A wheel's standing axle is held at both ends. This part takes the inboard end, inside the vehicle's bay, and must let the complete wheel come in from below.

Positions are from the axle's centre:
- Axle: 15 mm diameter, reaching 20 mm past the wall's inner face, with a flat 6.5 mm below its centre.
- Wall: 2 mm steel with two fixed M8 nuts, 18 mm to each side and 25 mm up. The axle must be adjustable by 0.5 mm to set the wheel true.
- A separate cap, 20 mm thick, presses up on the flat with 12 kN. Its two M6 screws stand 14 mm to each side, mid-thickness, and their ends reach 8.5 mm above the axle's centre.
- Room: 80 mm wide, up to 48 mm above the axle, where cables cross.
- Load: 0.8 kN upward, and the motor's torque on the axle, up to 12.6 N m either way.
- 200 a year.

The seat is a U, open below: the axle lifts in past 1 mm chamfers, and the ground load holds it against the round top. It is 15.05 mm wide, so the axle slides freely until the cap is drawn up.

The block ends 5 mm below the axle's centre and the flat lies at 6.5 mm. That leaves 1.5 mm between cap and block, so the cap's full force goes into the axle. The flat reaches √(7.5² − 6.5²) = 3.74 mm to each side, so 12 kN on it holds 12 × 3.74 = 45 N m without play, over three times the motor's torque.

Each M6 screw pulls 6 kN. Over 13.5 mm of thread that is about 6000/(π × 5 × 13.5) = 28 MPa of shear, which 6061-T6 takes easily; the threads are 16 mm deep. They leave 3.5 mm of wall to the seat.

The block is 56 × 40 mm and as thick as the axle's end is long, 20 mm. It is sawn from flat bar, with seat and bolt holes milled in one set-up. The 9 mm bolt holes give the 0.5 mm of adjustment.

The model, in OpenSCAD:

```openscad
// Axle saddle. The axle's inboard end lies in its seat, free along the axis until the cap is drawn up; the bolts' clearance sets the wheel true

$fn = 96;

CLEAR_M8 = 9;  // ISO 273 medium
HUB_BEARING_BORE = 15;  // 6202
SADDLE = [56, 40, 20];
SADDLE_DOWN = 5;
SADDLE_PLAY = 0.05;
SADDLE_LEAD_IN = 1;
SADDLE_BOLTS = [[-18, 25], [18, 25]];
CAP_SCREW_X = 14;
SADDLE_TAP = 16;
SIDES = [-1, 1];
SEAT_R = (HUB_BEARING_BORE + SADDLE_PLAY) / 2;
CAP_SCREWS = [for (s = SIDES) [s * CAP_SCREW_X, SADDLE[2] / 2]];  // across, along the axle

length = SADDLE[0];
height = SADDLE[1];
thickness = SADDLE[2];
eps = 0.01;

module seat() {
    hull()
        for (y = [0, -2 * SADDLE_DOWN])
            translate([0, y]) circle(SEAT_R);

    // lead-in at the mouth
    mouth = SEAT_R + SADDLE_LEAD_IN + eps;
    polygon([
        [-mouth, -SADDLE_DOWN - eps],
        [mouth, -SADDLE_DOWN - eps],
        [SEAT_R, -SADDLE_DOWN + SADDLE_LEAD_IN],
        [-SEAT_R, -SADDLE_DOWN + SADDLE_LEAD_IN]
    ]);
}

module face() {
    difference() {
        translate([-length / 2, -SADDLE_DOWN]) square([length, height]);
        seat();
        for (at = SADDLE_BOLTS)
            translate(at) circle(CLEAR_M8 / 2);
    }
}

module cap_screw_hole() {
    translate([0, 0, -SADDLE_TAP])
        cylinder(r = 6 / 2, h = SADDLE_TAP + eps);
    translate([0, 0, -SADDLE_TAP - 3])
        cylinder(r = 5 / 2, h = SADDLE_TAP + 3 + eps);
}

module saddle() {
    difference() {
        linear_extrude(thickness) face();
        for (at = CAP_SCREWS)
            translate([at[0], -SADDLE_DOWN, at[1]])
                rotate([90, 0, 0]) cap_screw_hole();
    }
}

saddle();
```
